Design the cap that closes the upper end of a trailer jack's body and takes the thrust of its screw. The body is a steel tube, 63.5 mm square with 6 mm outer corner radii, 2.9 mm walls and 57.7 mm clear inside. Its end face is the datum.

A 51204 thrust bearing, 40 mm across and 14 mm high, pushes up against the cap 2 mm below the datum, with up to 35.6 kN. Its upper race is 4 mm thick. The screw's 19.9 mm stem passes through and turns in the cap, which is its only upper guide, so it must be true to the tube. A 28 mm washer turns on the cap's upper face, 8 mm above the datum. Drawn in, a nut inside the tube comes up to 17 mm below the datum.

The joint to the tube is permanent and sees the full load in tension. Rain and salt outside. 20,000 a year.

The bearing pushes up while the tube pulls down, so the plate bends and its joint is in tension. I forge it in S355, which welds well to the tube, and leave 10 mm of steel over the bearing.

The flange matches the tube at 63.5 mm square. Its lower edge has a 2.2 mm bevel at 45° for a weld all round: about 515 mm² of throat, or 69 MPa at 35.6 kN. The forging has 7° of draft.

Below the seat a 57.4 mm pilot, 3 mm high, centres the plate in the tube. A boss reaches 8 mm down and holds a pocket, 40.2 mm across and 6 mm deep. That gives the race side room, so only the 20 mm bore guides the stem. Seat, pilot, pocket and bore are turned in one chucking, which keeps them true to each other. Plate and tube are zinc plated after welding.

The part in CadQuery (millimetres):

```python
"""Top plate."""

import cadquery as cq

TUBE_CORNER = 6
OUTER_W = 63.5
TOP_H = 8
TOP_ROUND = 3
WELD_BEVEL, PILOT_D, PILOT_H, RING_D, RING_H = 2.2, 57.4, 3, 54, 8
FORGE_DRAFT, FORGE_FILLET = 7, 1.5
BEARING_D = 40
POCKET_D, POCKET_L, STEM_HOLE = BEARING_D + 0.2, 6, 20  # the race has side room, so that only the stem's bore guides the screw


def washer(bore, outside, thickness):
    return cq.Workplane("XY").circle(outside / 2).circle(bore / 2).extrude(thickness)


def rounded_square(width, corner):
    return cq.Sketch().rect(width, width).vertices().fillet(corner)


def top_forging(stock):
    """Square flange and round boss, drafted from the parting above the weld bevel, with stock on the boss."""
    parting = rounded_square(OUTER_W, TUBE_CORNER)
    flange = (
        cq.Workplane("XY", origin=(0, 0, WELD_BEVEL))
        .placeSketch(parting)
        .extrude(TOP_H - WELD_BEVEL, taper=FORGE_DRAFT)
        .faces(">Z")
        .edges()
        .fillet(TOP_ROUND)
    )
    bevel = (
        cq.Workplane("XY", origin=(0, 0, WELD_BEVEL))
        .placeSketch(parting)
        .extrude(-WELD_BEVEL, taper=45)
    )
    pilot = (
        cq.Workplane("XY")
        .placeSketch(rounded_square(OUTER_W - 2 * WELD_BEVEL, TUBE_CORNER - WELD_BEVEL))
        .extrude(-PILOT_H, taper=FORGE_DRAFT)
    )
    ring = (
        cq.Workplane("XY", origin=(0, 0, -PILOT_H))
        .circle(RING_D / 2)
        .extrude(PILOT_H - RING_H - stock, taper=FORGE_DRAFT)
    )
    return (
        flange.union(bevel)
        .union(pilot)
        .union(ring)
        .edges(cq.selectors.NearestToPointSelector((0, 0, -PILOT_H)))
        .fillet(FORGE_FILLET)
    )


plate = (
    top_forging(0)
    .cut(washer(PILOT_D, 2 * OUTER_W, PILOT_H).translate((0, 0, -PILOT_H)))
    .faces("<Z")
    .workplane(origin=(0, 0, -RING_H))
    .cboreHole(STEM_HOLE, POCKET_D, POCKET_L)
)

result = plate
```
